If the control fails, the turning base of our robot must be stopped by metal. Please design the sacrificial stop that hangs under the turning casting; a fixed block on the base strikes it sideways.

Datum is the underside of the casting's disc; round the pocket the metal starts about 2 mm higher. Above it is a round pocket, 42 mm across and 25 mm deep, with its floor in solid ductile iron. We can ream up to 46 mm further, to suit your part. The block occupies 14.5 to 33.5 mm below the datum. Below that there is free space to 80 mm. A urethane sleeve, 29 mm long, will be slipped over the hanging end.

The blow at full speed and reach is 535 J. The block's screws fail at about 56 kN, and neither they nor the castings may be damaged. The part may be scrapped after one blow but must not break off. 400 a year, indoors, in welding dust.

The energy has to go into bending something cheap, so I use a plain round pin that yields before the block's screws do.

It is turned from tempered 42CrMo4, which bends a long way before it breaks, and blackened. It meets the block about 23 mm below the datum, which is 48 mm from the pocket's floor. At a flow stress near 1,000 MPa a 20 mm pin yields at 1,000 × 20³ / 6 = 1.33 kN m, or 28 kN at the block: half of what the screws bear. As it bends, its tip trails and it comes to bear on the block's upper edge, 39.5 mm from the floor; there the force rises to 1,330 / 39.5 = 34 kN, which is still only 60% of what the screws bear. A 26 mm pin would need 61 kN and take the screws with it.

Soaking up 535 J takes 535 / 1,330 = 0.4 rad of bend. The 11 mm of room round the pin in the pocket is just about enough for that.

The length is 96 mm: 40 pressed into the iron, 25 free in the pocket and 31 hanging, which overlaps the block by 16.5 mm and takes the sleeve. The diameter is 20.04 mm for a press fit in a 20 mm reamed hole, with chamfered ends to start it.

The part in CadQuery (millimetres):

```python
"""Stop pin. It is drawn upside down: z = 0 is the end in the iron, and the underside of the disc lies at z = 65."""

import cadquery as cq

LEAD_IN = 0.5  # chamfer at every seat and spigot
PIN_PRESS = 0.02
STRIKER_D = 20
STRIKER_H = 31
STRIKER_POCKET = (42, 25)
STRIKER_ROOT = 40

STRIKER_L = STRIKER_H + STRIKER_POCKET[1] + STRIKER_ROOT

result = (
    cq.Workplane("XY")
    .circle(STRIKER_D / 2 + PIN_PRESS)
    .extrude(STRIKER_L)
    .faces("<Z or >Z")
    .edges()
    .chamfer(LEAD_IN)
)
```
